A cast hood closes the motor room of a painting robot's shoulder. Please design the seal under it: purge air at 30 mbar stays in, solvent mist stays out.

The shoulder's seat is flat and 8 mm wide. The hood's rim is 6 mm wide and follows this outline, in mm (u, v): (−55.5, −108), (116, −108), (145, −52), (145, 46), (123, 68), (−55.5, 68). Four M5 screws hold it, at (153, 0), (95, 76), (−30, 76) and (118, −78). At the first three the rim has ears 18 mm wide, which end 9 mm beyond the screw, and the seat has them too. At the fourth, seat and hood each have a round boss of at least 12 mm radius.

At each screw the hood stands on a steel washer, 10 mm across and 1 mm thick, metal on metal. Note that the corner at (−55.5, −108) is over 170 mm from any screw. The hood comes off for service. 300 a year.

One corner has no screw within 170 mm, so the rim can't press hard there. Solid rubber would need more force than the hood can pass on. Closed-cell foam seals at a light squeeze, and 30 mbar asks no more.

The washers fix the gap at 1 mm. A sheet of 1.5 mm is squeezed by a third, whatever the tightening torque.

The ring follows the rim's outer line and is 8 mm wide, like the seat. The rim covers the outer 6 mm of it, and only these are squeezed. It takes in the three ears. Round the inner screw, at (118, −78), it is kept full to a radius of 12 mm, so that there is foam on all sides. The four holes are 10.5 mm, so that the washers lie inside them and never on the foam. It is laser cut in one piece, which needs no tool and leaves no joint to leak.

The part in CadQuery (millimetres):

```python
"""Hood gasket."""

import cadquery as cq

WASHER = {5: (5.3, 10, 1), 8: (8.4, 16, 1.6), 10: (10.5, 20, 2)}  # ISO 7089: bore, across, thick

SHOULDER_WALL = 8
SHOULDER_SIDES = (-108, 67)
HOOD_END = -58
REAR_CORNERS = (((116, -108), (145, -52)), ((145, 46), (123, 68)))
EAR_R, HOOD_EARS, HOOD_BOSS = 9, [(153, 0), (95, 76), (-30, 76)], (118, -78)
HOOD_FOAM = 1.5


def hood_plan():
    (near, _), (a, b), (c, d) = SHOULDER_SIDES, *REAR_CORNERS
    return cq.Workplane("XY").polyline([(HOOD_END + 2.5, near), a, b, c, d, (HOOD_END + 2.5, d[1])]).close()


def hood_ear(y, z):
    if z == 0:
        ear = cq.Workplane("XY").center(y + (EAR_R - 14) / 2, z).rect(EAR_R + 14, 2 * EAR_R)
    else:
        ear = cq.Workplane("XY").center(y, z + (EAR_R - 13) / 2).rect(2 * EAR_R, EAR_R + 13)
    return ear.extrude(HOOD_FOAM).edges("|Z").fillet(3)


def discs(spots, r):
    return cq.Workplane("XY").pushPoints(spots).circle(r).extrude(HOOD_FOAM)


spots = HOOD_EARS + [HOOD_BOSS]
opening = (
    hood_plan()
    .offset2D(-SHOULDER_WALL, "intersection")
    .extrude(HOOD_FOAM)
    .cut(discs(spots, EAR_R + 3))
)

result = hood_plan().extrude(HOOD_FOAM)
for y, z in HOOD_EARS:
    result = result.union(hood_ear(y, z))
result = result.cut(opening).cut(discs(spots, (WASHER[5][1] + 0.5) / 2))
```
